Two of a racing drone's four propellers turn anticlockwise, seen from above; this is that hand.
- Diameter 3 inches (76 mm), set by the racing class.
- Thrust 2.4 N at 36,000 rpm, from about 17 mN m.
- It pushes by hand on to a 1.5 mm pin, 4 mm long. The pin's upper 2.2 mm is knurled to 1.6 mm over the crests.
- It seats on a flat hub 8.2 mm across, and has the trade's two M2 clearance holes, 5 mm apart, for motors that take screws.
- It hits turf and gates, and should bend before it breaks.
- The maker's moulds fill polycarbonate from 1 mm of wall and nylon from 0.6 mm.
- 4,000 a year.

Thin blades decide the material. They taper from 1.6 mm at the root to 0.65 mm at the tip, which these moulds fill in nylon but not in polycarbonate. PA6 also bends in a crash. Only the last millimetre before the trailing edge is under 0.6 mm, down to 0.25 mm.

With the diameter fixed, three cambered blades share the thrust. Their pitch is 1.5 inches from half the radius outward.

The hub is 9.8 mm across and 5 mm high. Its bore guides on the plain part of the pin at 1.5 mm, then narrows to 1.49 mm, 0.11 mm under the knurl's crests. That bite drives the propeller and keeps it on without screws, though the two screw holes are there. A narrower eye above the pin ends the bore.

Two pockets under the hub even out its thickness, so it sinks less in the mould. The hub is drafted both ways from its waist for a two-plate mould.

The part in CadQuery (millimetres):

```python
"""Propeller CCW."""

import math
import cadquery as cq

M2 = 2
DRAFT = 1
PIN_D = 1.5
PIN_L = 4
KNURL_D, KNURL_L = 1.6, 2.2  # over the crests, and length, of a diamond knurl of 0.3 pitch that drives the propeller and locks it lengthwise
PROP_R, HUB_D, HUB_H, HUB_R, T_MOUNT, BLADES = 38, 9.8, 5, 0.3, 5, 3
PROP_GRIP, HUB_EYE = 0.11, 1.3  # the bore is this much, give or take 0.03, under the knurl's crests, whose roots take up what they displace; it ends in a narrower eye
T_HOLES = [(T_MOUNT / 2, 0), (-T_MOUNT / 2, 0)]
HUB_POCKET, HUB_POCKET_Y = (3.6, 1.8, 3.6), 2.8  # cored out from below
EDGE_T, CAMBER = 0.25, 0.04  # trailing edge; camber as a share of the chord
EDGE_RUN, LEAST_T = 1, 0.6  # this far ahead of its trailing edge the blade has the least wall that fills
AEROFOIL = [(0, 0), (0.12, 0.65), (0.35, 1), (0.7, 0.6), (1, 0)]  # share of the chord up to there, and of the thickness over that wall
BLADE = [(3, 2.8, 3.6, -3, 1, 1.6), (8, 4.4, 4.2, -4.6, 0.7, 1.3), (13, 4.9, 4.3, -4.6, 0.7, 1.1), (18, 4.7, 3.8, -4.1, 1, 0.95), (23, 4.3, 3.3, -3.5, 1.3, 0.85),
         (28, 3.7, 2.9, -2.9, 1.5, 0.75), (33, 3.1, 2.6, -2.4, 1.6, 0.7), (38, 2.4, 2.3, -1.9, 1.6, 0.65)]
BLADE_TIP = [(33, 3.5, 0), (37.1, 2.5, 2.4), (38, -2.3, 0)]  # the tip's outline in plan


def camber_line(row):
    """From the centre of the leading edge's round to that of the trailing edge's."""
    _, lead_y, lead_z, trail_y, trail_z, _ = row
    chord = lead_y - trail_y - (LEAST_T + EDGE_T) / 2
    shares = [t * (1 - EDGE_RUN / chord) for t, _ in AEROFOIL] + [1]
    return [(lead_y - LEAST_T / 2 - chord * t, lead_z + (trail_z - lead_z) * t + 4 * CAMBER * chord * t * (1 - t)) for t in shares]


def blade_section(row):
    """A cambered aerofoil, across the blade at its radius."""
    radius, thickness = row[0], row[-1]
    line = [cq.Vector(*point) for point in camber_line(row)]
    aft = (line[-1] - line[0]).normalized()
    swell = [cq.Vector(aft.y, -aft.x) * (t / 2) for t in [LEAST_T + (thickness - LEAST_T) * share for _, share in AEROFOIL] + [EDGE_T]]
    top = [point + up for point, up in zip(line, swell)]
    bottom = [point - up for point, up in zip(line, swell)]
    return (
        cq.Workplane("YZ", origin=(radius, 0, 0))
        .spline(top)
        .threePointArc(line[-1] + aft * (0.75 * swell[-1].Length), bottom[-1])
        .spline(bottom[-2::-1], includeCurrent=True)
        .threePointArc(line[0] - aft * (0.75 * swell[0].Length), top[0])
        .wire()
        .val()
    )


def propeller_hub():
    """Drafted both ways from its waist."""
    end = (HUB_D - HUB_H * math.tan(math.radians(DRAFT))) / 2
    hub = revolved([(0, 0), (end, 0), (HUB_D / 2, HUB_H / 2), (end, HUB_H), (0, HUB_H)])
    return hub.faces(">Z").edges().fillet(HUB_R)


def hollows_from_below():
    """The shaft's bore with its lead-in, guide and grip, and two pockets."""
    guide, bore, grip_z = PIN_D / 2, (KNURL_D - PROP_GRIP) / 2, PIN_L - KNURL_L
    pockets = (
        cq.Workplane("XY")
        .pushPoints([(0, -HUB_POCKET_Y), (0, HUB_POCKET_Y)])
        .slot2D(*HUB_POCKET[:2])
        .extrude(HUB_POCKET[2], taper=2 * DRAFT)
    )
    return revolved(
        [(0, 0), (guide + 0.2, 0), (guide, 0.3), (guide, grip_z), (bore, grip_z + 0.2), (bore, PIN_L + 0.1), (0, PIN_L + 0.1)]
    ).union(pockets)


def hollows_from_above():
    """The two screw holes, and the eye over the shaft's end."""
    holes = cq.Workplane("XY").pushPoints(T_HOLES).circle(M2 / 2 + 0.05).extrude(HUB_H)
    eye = revolved([(0, PIN_L + 0.1), (HUB_EYE / 2, PIN_L + 0.1), (HUB_EYE / 2, HUB_H - 0.3), (HUB_EYE / 2 + 0.3, HUB_H), (0, HUB_H)])
    return holes.union(eye)


def propeller_skin():
    corner_x, corner_y, corner_r = BLADE_TIP[1]
    outside_tip = (
        cq.Workplane("XY")
        .polyline([c[:2] for c in BLADE_TIP] + [(PROP_R + 2, BLADE_TIP[-1][1]), (PROP_R + 2, 6), (BLADE_TIP[0][0], 6)])
        .close()
        .extrude(HUB_H)
        .edges(cq.selectors.NearestToPointSelector((corner_x, corner_y, HUB_H / 2)))
        .fillet(corner_r)
    )
    blade = cq.Workplane(obj=cq.Solid.makeLoft([blade_section(row) for row in BLADE])).cut(outside_tip)
    skin = propeller_hub()
    for i in range(BLADES):
        skin = skin.union(blade.rotate((0, 0, 0), (0, 0, 1), i * 360 / BLADES))
    return skin


def revolved(profile):
    """A solid turned about z from (radius, z) points."""
    return cq.Workplane("XZ").polyline(profile).close().revolve(360, (0, 0, 0), (0, 1, 0))


result = propeller_skin().cut(hollows_from_below()).cut(hollows_from_above())
```
